- Encloses the mains wiring and the 24 V supply of a vending kiosk. x from the cabinet's middle, z from its underside, depth outward from the back panel.
- Supply: x = 107.5 to 236.5, z = 92.5 to 189.5, front 32 out. It needs at least 10 of air before it.
- Mains inlet, facing forward at x = 268, z = 131: snaps into 1 mm sheet, cut-out 27.5 x 47.5, 32 deep behind.
- Twin service socket at x = 212, z = 129: cut-out 19 x 50, 22 deep, and its leads must turn down behind it.
- To the left, a controller reaches x = 98.6. Its leads bend away to the right, 46 out from the back and more, as far as about x = 140.
- Shelf above at z = 193, cabinet wall at x = 297.7, cabinet front 188 out.
- Separate plates close top and bottom.
- A separate partition, spot welded in, keeps the service socket and its leads apart from the mains. It runs back from the cover's front at x = 230 to 231, then left to the step, with its front face 46.2 out.
- 500 a year.

Two depths are wanted. Over the supply the cover must stay behind the controller's leads, 46 out; at the inlet it must be deep enough for terminals and leads. So it is a stepped channel with four bends, laser cut and folded from DC01. The inlet decides the thickness, since it snaps into 1 mm.

The shallow part stands 43.2 out, which leaves 10.2 of air before the supply and nearly 3 to the leads. Twenty upright slots, 34 x 2.5, open that air space to the cabinet and are too narrow for a finger.

From x = 191 to 288 the front steps out to 96.2. The service socket then ends 28 in front of the partition, room for its leads to turn down, and 92 remains before the cover for the cord's plug.

The height of 102, from z = 90 to 192, just encloses the supply and passes 1 mm under the shelf. Both ends are left open for the plates that are welded in.

The model, in CadQuery:

```python
"""Power cover. Shuts in the supply and the mains wiring; its front carries inlet and service sockets.
y runs from the cabinet's front toward the wall; depth out from the back panel is BACK - y."""

import cadquery as cq

DEPTH = 190
CASE = 1.8  # casing sheet
BACK = DEPTH - CASE  # inner face of the back panel
COVER_X = (104, 191, 288)
COVER_Y = (145, 92)
COVER_Z = (90, 192)
COVER_T = 1
COVER_SLOT = (16, 2.5)
LOUVRE_L = 34
INLET_AT, INLET_CUT = (268, 131), (27.5, 47.5)  # IEC 60320 C14 with switch and fuse
SOCKET_AT = (212, 129)
SOCKET_CUT = (19, 50)
SUPPLY_AT = (172, 141)


def mid(pair):
    return (pair[0] + pair[1]) / 2


def span(pair):
    return abs(pair[1] - pair[0])


def across(y):
    """The upright plane parallel to the wall at y; its normal points into the room."""
    return cq.Workplane("XZ", origin=(0, y, 0))


def cover_corners(inset):
    (left, step, right), (shallow, deep) = COVER_X, COVER_Y
    return [(left + inset, BACK), (left + inset, shallow + inset), (step + inset, shallow + inset), (step + inset, deep + inset), (right - inset, deep + inset), (right - inset, BACK)]


def block(inset, convex, concave):
    """Solid block within the cover's corners, with the radii of its outward and inward bends."""
    return (
        cq.Workplane("XY", origin=(0, 0, COVER_Z[0]))
        .polyline(cover_corners(inset))
        .close()
        .extrude(span(COVER_Z))
        .edges("|Z and (not (<X or >X or <Y or >Y))")
        .fillet(concave)
        .edges("|Z and (<X or <Y) and (not >Y)")
        .fillet(convex)
    )


# folded sheet, inside radii of one thickness
cover = block(0, 2 * COVER_T, COVER_T).cut(block(COVER_T, COVER_T, 2 * COVER_T))

for at, size in ((INLET_AT, INLET_CUT), (SOCKET_AT, SOCKET_CUT)):
    opening = across(COVER_Y[1]).center(*at).rect(*size).extrude(-COVER_T).edges("|Y").fillet(1)
    cover = cover.cut(opening)

louvres = (
    across(COVER_Y[0])
    .center(mid(COVER_X[:2]), SUPPLY_AT[1])
    .rarray(7, LOUVRE_L + 6, 10, 2)
    .slot2D(LOUVRE_L, COVER_SLOT[1], 90)
    .extrude(-COVER_T)
)
cover = cover.cut(louvres)

result = cover
```
